- Lower of two plates that hold a camera drone's eight arms. Datum: hub centre, x right as seen from the front, y rear, z up, in mm.
- Arms: 20 mm tubes at 22.5° and every 45° on. Each lies in two collars, at radius 62 and 128, 10 long and 36 across, with two M3 bolts 27 apart.
- Undercarriage, below: M3 screws at ±(53, 92), ±(53, 77), ±(18, -80) and ±(53, -92).
- Live power board, above: four M3 at radius 23, from 45°.
- Grommets for 2 mm panels: 20 mm holes at (±16, 0), a 12 mm hole at (0, -20).
- Cable ties pass at (±74, ±5.2); servo leads near (±62, -60).
- A 10 × 12 socket is taped underneath at (27, -40).
- Each arm carries 23 N upward at radius 525.
- Cooling air must reach the board. Outdoor use, low mass; 50 a year.

The plate lies under a live board, so I want an insulator: phenolic laminate, routed from sheet. The grommets settle the thickness at 2 mm.

The outline is a star. Each lobe is 38 mm wide, just over the collar's 36, and runs to radius 146, 13 mm past the outer collar. Between the arms the edge is scalloped to radius 111 to save mass.

A 46 mm window along each arm leaves 5 mm to the collars at both ends. Four are 26 mm wide. The other four are 16, because the undercarriage screws at ±(53, 92) and ±(53, -92) lie only 14 mm off those arms' lines, and a 26 mm window would break into their holes.

Seven 18 mm vents at radius 45 let air up to the board; the socket takes the eighth place. Eight 20 mm holes at radius 90 lighten the plate further, and two of them pass the servo leads.

CAD program (build123d, mm):

```python
"""Hub bottom plate."""

import math
from build123d import *

M3_CLEAR = 3.4
ARM_ANGLES = [22.5 + 45 * k for k in range(8)]
PLATE_T = 2
LOBE_R, LOBE_W, LOBE_ROOT, SCALLOP_R = 146, 38, 124, 111
WINDOW_R = 90
WINDOW_D = 20
VENT_R = 45
VENT_D = 18
ARM_WINDOW_L, ARM_WINDOW_W = 46, (26, 16, 16, 26, 26, 16, 16, 26)  # along each arm between its clamps, narrow beside the retracts' screws
CLAMP_BOLTS = 27
INNER_CLAMP_R, OUTER_CLAMP_R = 62, 128
POWER_HOLE_R = 23
PACK_PAD = (16, 5)
AUX_PAD = (3, 20)
PACK_GROMMET, GIMBAL_GROMMET = (20, 15, 25), (12, 8, 16)  # hole, bore and flange
TIE_X = 74
TIE_W = 9.4
GEAR_SCREW_X = 53
BASE_BOLTS = [(-GEAR_SCREW_X, 92), (-18, 80), (GEAR_SCREW_X, 77), (GEAR_SCREW_X, 92)]


def polar(radius, angle):
    return radius * math.cos(math.radians(angle)), radius * math.sin(math.radians(angle))


def ring_of(radius, count, start=0):
    return [polar(radius, start + 360 / count * k) for k in range(count)]


def beside_arm(radius, side, angle):
    """A point so far along the arm at that angle, and so far to its left."""
    return tuple(Vector(radius, side).rotate(Axis.Z, angle))[:2]


def clamp_holes(radius, angles=ARM_ANGLES):
    return [beside_arm(radius, side * CLAMP_BOLTS / 2, angle) for angle in angles for side in (-1, 1)]


TIE_HOLES = [(x * TIE_X, y * (TIE_W + 1) / 2) for x in (-1, 1) for y in (-1, 1)]
BASE_HOLES = [(side * x, side * y) for side in (-1, 1) for x, y in BASE_BOLTS]


def hub_outline(open_arms):
    with BuildSketch(mode=Mode.PRIVATE) as star:
        with BuildLine():
            for angle in ARM_ANGLES:
                lobe = [beside_arm(r, side * LOBE_W / 2, angle) for r, side in ((LOBE_ROOT, -1), (LOBE_R, -1), (LOBE_R, 1), (LOBE_ROOT, 1))]
                Polyline(*lobe)
                ThreePointArc(lobe[-1], polar(SCALLOP_R, angle + 22.5), beside_arm(LOBE_ROOT, -LOBE_W / 2, angle + 45))
        make_face()
        fillet([v for v in star.vertices() if Vector(v).length < LOBE_R], 3)
        fillet([v for v in star.vertices() if Vector(v).length > LOBE_R], 9)
        with Locations(clamp_holes(INNER_CLAMP_R) + clamp_holes(OUTER_CLAMP_R)):
            Circle(M3_CLEAR / 2, mode=Mode.SUBTRACT)
        with Locations(ring_of(WINDOW_R, 4, 45) + ring_of(WINDOW_R, 2)):
            Circle(WINDOW_D / 2, mode=Mode.SUBTRACT)
        for k in open_arms:
            with Locations(polar((INNER_CLAMP_R + OUTER_CLAMP_R) / 2, ARM_ANGLES[k])):
                RectangleRounded(ARM_WINDOW_L, ARM_WINDOW_W[k], 7, rotation=ARM_ANGLES[k], mode=Mode.SUBTRACT)
    return star.sketch


with BuildPart() as plate:
    extrude(hub_outline(range(8)), PLATE_T)
    with Locations(ring_of(VENT_R, 8)[:-1]):  # the gimbal's socket has the last one's place
        Hole(VENT_D / 2)
    with Locations(ring_of(WINDOW_R, 2, 90)):
        Hole(WINDOW_D / 2)
    with Locations(ring_of(POWER_HOLE_R, 4, 45) + TIE_HOLES + BASE_HOLES):
        Hole(M3_CLEAR / 2)
    with Locations(ring_of(PACK_PAD[0], 2)):
        Hole(PACK_GROMMET[0] / 2)
    with Locations((0, -AUX_PAD[1])):
        Hole(GIMBAL_GROMMET[0] / 2)

result = plate.part
```
